The mast of a crawler's soil probe needs a straight, flooded guide for the sliding carriage that pushes the probe rod, carrying about 8 kg along its length as it tilts from level to upright in salt water. From the head's rear face, a 69.7 mm square tenon reaches 30 mm in with M5 threads at 15 mm, ±22 mm from the centreline on both sides; the carriage is 69.5 mm high, and an end plug finishes at 790 mm with an M5 thread each side at 782 mm, 24 mm above centre. On the right side, two inner rails take M4 screws at 104, 284, 504 and 684 mm, 30 mm above and below centre, with a close-fitting cover over the upper row from 209 mm on; an M8 x 1 sensor screws into the wall at 750 mm on centre and an 8 mm socket at 766 mm, 23 mm below. Twenty a year.

What runs inside sets this section: tenon and carriage both want a 70 mm square bore. A 76 mm box with 3 mm walls gives it, so at 20 a year I saw 6061-T6 section to 790 mm, drill it, and tap the sensor's hole M8 x 1. Ordinary extruded section can be half a millimetre off, and the tenon has only 0.3 mm to spare, so I use only lengths that a 69.8 mm square gauge with 2 mm corners passes from end to end.

Strength is ample. Eight kilograms at 0.4 m make 31 N m, and 31,000 / 20,500 mm³ is 1.5 MPa. It weighs about 1.9 kg.

The upper row of rail screws is countersunk, because the cover lies flat over most of it. The lower row has plain holes, where screw heads may stand out.

Two 10 mm drains open in the underside just past the tenon, the lowest free spot when the mast is upright, so sand and water run out. The beam is anodised against salt.

The model, in OpenSCAD:

```openscad
// Beam. z runs along it from the mast's pivot, so the head's rear face is at z = 46.
//
// y is up from the beam's centre, and x is to the right, seen from the end plug towards the head.
// The heights in TENON_SCREWS, CAP_SCREW_W and GAUGE_SOCKET start at the pivot, 52 below that centre.

$fn = 96;

HEAD_U = [-16, 46];
TENON_U = 76;
BEAM = 76;
BEAM_WALL = 3;
BEAM_W = 52;
BEAM_END_U = 836;
TROUGH_U = 440;
TROUGH_SCREWS = [-110, 110, -290, 290];
TROUGH_SCREW_W = 30;
HOME_U = 796;
GAUGE_SOCKET = [812, 29];
BEAM_DRAINS = [-12, 12];
DRAIN_D = 10;
TENON_SCREWS = [[61, 30], [61, 74]];
CAP_SCREW_U = 828;
CAP_SCREW_W = 76;
CLEAR_4 = 4.5;
CLEAR_5 = 5.5;
SINK_4 = 8.96;
eps = 0.01;


// Cuts down from z = 0, which is the metal's surface.
module hole(d, depth) {
    translate([0, 0, -depth - eps])
        cylinder(d = d, h = depth + 1 + eps);
}


module countersunk(clear, sink, depth) {
    hole(clear, depth);
    translate([0, 0, (clear - sink) / 2])
        cylinder(r1 = clear / 2, r2 = sink / 2 + 1, h = (sink - clear) / 2 + 1);
}


// Places a cutter on the right side (s = 1) or the left side (s = -1).
module on_side(y, z, s = 1) {
    translate([s * BEAM / 2, y, z])
        rotate([0, s * 90, 0])
            children();
}


module box_section(width, high, wall) {
    difference() {
        offset(r = wall)
            square([width - 2 * wall, high - 2 * wall], center = true);
        square([width - 2 * wall, high - 2 * wall], center = true);
    }
}


module beam() {
    difference() {
        translate([0, 0, HEAD_U[1]])
            linear_extrude(BEAM_END_U - HEAD_U[1])
                box_section(BEAM, BEAM, BEAM_WALL);

        for (s = [-1, 1], p = concat(TENON_SCREWS, [[CAP_SCREW_U, CAP_SCREW_W]]))
            on_side(p[1] - BEAM_W, p[0], s)
                hole(CLEAR_5, BEAM_WALL);

        for (u = TROUGH_SCREWS) {
            on_side(-TROUGH_SCREW_W, TROUGH_U + u)
                hole(CLEAR_4, BEAM_WALL);
            on_side(TROUGH_SCREW_W, TROUGH_U + u)
                countersunk(CLEAR_4, SINK_4, BEAM_WALL);
        }

        // M8 x 1 thread, drawn plain at its outside diameter
        on_side(0, HOME_U)
            hole(8, BEAM_WALL);

        on_side(GAUGE_SOCKET[1] - BEAM_W, GAUGE_SOCKET[0])
            hole(8.2, BEAM_WALL);

        // lowest with the mast upright
        for (x = BEAM_DRAINS)
            translate([x, -BEAM / 2, TENON_U + DRAIN_D / 2])
                rotate([90, 0, 0])
                    hole(DRAIN_D, BEAM_WALL);
    }
}


beam();
```
